A servo motor that lifts a robot's tool shaft must slide to tension its belt, then stay put. This part carries it on four posts of the arm casting, whose M4 threads lie 14 mm to either side of the motor axis along the belt and 36 mm across it; the belt needs 1.5 mm of travel each way, set with a pull of 70 N. The motor is 40 mm square with a 30 mm pilot 2.5 mm high and holes for M4 on a 46 mm circle at 45 degrees. A brake hangs underneath on two M4 screws, 29 mm to each side across the belt. Another motor stands 30 mm from the axis along the belt. Motor torque peaks near 1.4 N m; 1,000 a year, indoors.

Flat, with holes and slots only: this is laser work in S235, zinc plated.

The plate measures 42 × 86 mm. Its half width of 21 mm, with 1.5 mm of slide, stays clear of the neighbouring motor. At 5 mm thick it gives the motor screws 4.5 mm of M4 thread and the brake screws 4 mm, and holds the whole 2.5 mm pilot.

Four slots, 4.5 mm wide, run along the belt and allow 1.5 mm each way. A 4 mm eye near each end takes a force gauge's hook. The fitter pulls both eyes at once with a gauge on each, 35 N apiece and 70 N in all, and tightens the slot screws while the gauges hold, so the tension doesn't depend on feel. One eye alone won't do: it lies 37.5 mm off the belt's line, so 70 N there would twist the plate against its screws, 28 mm apart, with 70 × 37.5 / 28 = 94 N at each end, and at a friction of 0.15 some 28 N would never reach the belt.

Two screws on a diagonal hold the motor. The centre hole is 30.2 mm, a loose fit on the pilot, since the slots set the motor's final place anyway.

The model, in CadQuery:

```python
"""Lift motor plate."""

import math
import cadquery as cq

CLEAR = {3: 3.4, 4: 4.5, 5: 5.5, 6: 6.6, 8: 9}


def circle_of(radius, count=None, start=0, centre=(0, 0), angles=None):
    """Hole centres on a bolt circle."""
    angles = angles or [start + 360 * k / count for k in range(count)]
    return [(centre[0] + radius * math.cos(math.radians(a)), centre[1] + radius * math.sin(math.radians(a))) for a in angles]


def both_sides(*points):
    return [(x, side * y) for x, y in points for side in (1, -1)]


MOTOR_40 = dict(square=40, body=70, length=95, ear=5, pilot=30, pilot_h=2.5, circle=23, screw=4, shaft=8, shaft_l=25, flat=3.5, rotor=18, socket_y=9, end_screw=3, end_tap=10)
TENSION = 1.5
MOTOR_PLATE_T, MOTOR_PLATE_W = 5, 42
LIFT_SLOTS = both_sides((14, 36), (-14, 36))
EYE_D = 4
LIFT_EYES = both_sides((0, 37.5))
BRAKE_POSTS = both_sides((0, 29))


def motor_bolts(motor):
    return circle_of(motor["circle"], 4, 45)


MOTOR_SCREWS = motor_bolts(MOTOR_40)[1::2]
at = LIFT_SLOTS
taps = MOTOR_SCREWS + BRAKE_POSTS
eyes = LIFT_EYES

plate = (
    cq.Workplane("XY")
    .box(MOTOR_PLATE_W, 2 * at[0][1] + 14, MOTOR_PLATE_T, centered=(True, True, False))
    .edges("|Z")
    .fillet(3)
    .faces(">Z")
    .workplane(origin=(0, 0, MOTOR_PLATE_T))
    .hole(MOTOR_40["pilot"] + 0.2)
    .pushPoints(at)
    .slot2D(2 * TENSION + CLEAR[4], CLEAR[4])
    .cutThruAll()
    .pushPoints(taps)
    .hole(4)
    .pushPoints(eyes)
    .hole(EYE_D)
)

result = plate
```
